In the hand of a pipetting robot, a servo swings a bar that presses the pipette's plunger. Something must hold that servo upright on the hand's chassis. The chassis offers a flat round face, 56 mm across, with M3 threads 8 mm to each side of the middle at heights 4 and 18 above its centre. A cable passage opens in this face from 14.2 mm to one side. The servo's flat side must stand 3 mm in front of the face. It has M2.5 threads 6 mm to each side at heights 45 and 69, reached from behind. A second servo, below it, begins 5 mm in front of the face and ends at height 28. At stall the bar pushes down with up to 94 N, 60 mm ahead of the part. Make 150 a year.

Both faces are parallel and 3 mm apart, so the bracket is simply a flat plate 3 mm thick, cut from aluminium 6061-T6. It needs no bend. In front of its lower half 2 mm remain before the other servo, which takes M3 button heads 1.65 mm high.

The plate is 24 mm wide. That surrounds both hole patterns and stays 2.2 mm clear of the cable passage. It runs from 1 mm below the chassis centre to 74 mm above it.

The push bends the plate between the chassis rim and the servo's lower screws. At stall, 94 N x 60 mm = 5,640 N mm acts on (24 - 2 x 2.9) x 3² / 6 = 27 mm³ at the row of holes, which gives 207 MPa, three quarters of the alloy's yield. In normal work it is about a third of that. The servo's screws go in from behind, above the chassis, where a key has room.

The part in CadQuery (millimetres):

```python
"""Thumb bracket."""

import cadquery as cq

CLEARANCE = {2: 2.2, 2.5: 2.9, 3: 3.4, 4: 4.5, 5: 5.5, 6: 6.6}
SERVO_H = 34
SERVO_SIDE_X, SERVO_SIDE_Z = (-4, -28), (-11, -23)
CHASSIS_SCREWS = [(y, z) for y in (-8, 8) for z in (4, 18)]
THUMB_BRACKET_T, THUMB_BRACKET_HALF, THUMB_BRACKET_Z = 3, 12, (-1, 74)
THUMB_Z = 41
SERVO_SCREWS = [(SERVO_H / 2 + z, THUMB_Z - x) for x in SERVO_SIDE_X for z in SERVO_SIDE_Z]

bracket = (
    cq.Workplane("YZ")
    .center(0, sum(THUMB_BRACKET_Z) / 2)
    .rect(2 * THUMB_BRACKET_HALF, THUMB_BRACKET_Z[1] - THUMB_BRACKET_Z[0])
    .extrude(THUMB_BRACKET_T)
    .edges("|X")
    .fillet(3)
    .faces(">X")
    .workplane(origin=(0, 0, 0))
    .pushPoints(CHASSIS_SCREWS)
    .hole(CLEARANCE[3])
    .pushPoints(SERVO_SCREWS)
    .hole(CLEARANCE[2.5])
)

result = bracket
```
